This piece links an air cylinder to the sliding carriage that docks the pod, and it also meets the end stops. Measure x from the centre line and depth down from the carriage's underside.

The carriage has counterbored M4 holes at x ±30 and is lowered over the cylinder's plunger, which is already in place. The plunger's axis is 40 mm down. Its neck is 8 mm in diameter and 14 mm long between 11 mm shoulders, and must slide 4 mm in the lug. A spring of 15 mm outside diameter pushes on the lug's front face round the neck. The heads of two M6 stop bolts, one for each direction, meet the lug at x 38, 38 mm down. A sensor stands on two M3 spacers on the rear face, at x ±9.5, 28 mm down. The table base lies 50 mm down.

The cylinder pushes with 99 N; assume all of it if the carriage jams. We build 300 a year.

The carriage comes down from above onto a plunger that is already mounted, so the lug is a fork, open at the bottom. Its slot is 8.5 mm wide for the 8 mm neck, which lets the rod find its own line.

The neck is 14 mm long and must slide 4, so the lug is 10 mm thick. It reaches 48 mm down. That backs the spring on both sides of the slot, down to its lower edge at 47.5, and leaves 2 mm over the table base. The width of 92 mm puts both stop bolts' heads fully on solid metal.

If the carriage jams, 99 N acts 40 mm below the joint, or 4 N m. The lug then tips over the edge of its 10 mm foot, 5 mm from the screws, and pulls each of them with about 400 N. The M4 threads are therefore 11 mm deep.

It is milled from 6061-T6 aluminium: a flat profile with a few threads, at 300 a year.

The part in OpenSCAD (millimetres):

```openscad
// Dock lug. A fork over the plunger's neck; its wing meets the two stop screws.

$fn = 96;
eps = 0.01;

PITCH = [[2, 0.4], [3, 0.5], [4, 0.7], [5, 0.8], [6, 1], [8, 1.25], [10, 1.5]];
DOCK_CYLINDER_HEIGHT = 20;
PIN_SENSOR_HOLES = [[-9.5, -12], [9.5, -12]];
FAB_FLOOR = -55;
SEAT_Z = FAB_FLOOR + 900;  // SEMI E15.1 horizontal datum plane
TABLE_Z = FAB_FLOOR + 798;
BASE_T = 10;
STOP_X = 38;
DOCK_T = 15;
SPACER_L = 19;
CARRIAGE_T = 8;
CARRIAGE_TOP = -DOCK_T - SPACER_L;
CARRIAGE_UNDER = CARRIAGE_TOP - CARRIAGE_T;
LUG_T = 10;
LUG_MARGIN = 8;
LUG_HOLES = [[-30, 0], [30, 0]];
LUG_DROP = SEAT_Z + CARRIAGE_UNDER - TABLE_Z - BASE_T - DOCK_CYLINDER_HEIGHT / 2;
LUG_R = 2;
COLLAR_NECK = 8;
ROD_FLOAT = 0.5;  // of the rods in their lugs

// Holes down from z = 0
module drilled(places, d, depth) {
    for (p = places)
        translate([p.x, p.y, -depth])
            cylinder(d = d, h = depth + eps);
}

// Blind threads; the core hole runs two pitches deeper.
module tapped(places, d, depth) {
    pitch = lookup(d, PITCH);
    drilled(places, d, depth);
    drilled(places, round((d - pitch) * 10) / 10, depth + 2 * pitch);
}

// Upright slot, by the distance between its end centres
module slot(length, width) {
    hull()
        for (y = [-length / 2, length / 2])
            translate([0, y]) circle(d = width);
}

module profile() {
    half_width = STOP_X + LUG_MARGIN;
    height = LUG_DROP + LUG_MARGIN;
    difference() {
        hull() {
            translate([-half_width, -height + LUG_R])
                square([2 * half_width, height - LUG_R]);
            for (side = [-1, 1])
                translate([side * (half_width - LUG_R), -height + LUG_R])
                    circle(r = LUG_R);
        }
        translate([0, -LUG_DROP - 5])
            slot(11, COLLAR_NECK + ROD_FLOAT);
    }
}

// The back face of the lug, looking to the back
module pinch_seat() {
    translate([0, LUG_T / 2, -LUG_DROP])
        rotate([-90, 0, 0])
            children();
}

difference() {
    rotate([90, 0, 0])
        linear_extrude(height = LUG_T, center = true)
            profile();
    tapped(LUG_HOLES, 4, 11);
    pinch_seat() drilled(PIN_SENSOR_HOLES, 3, LUG_T + eps);
}
```
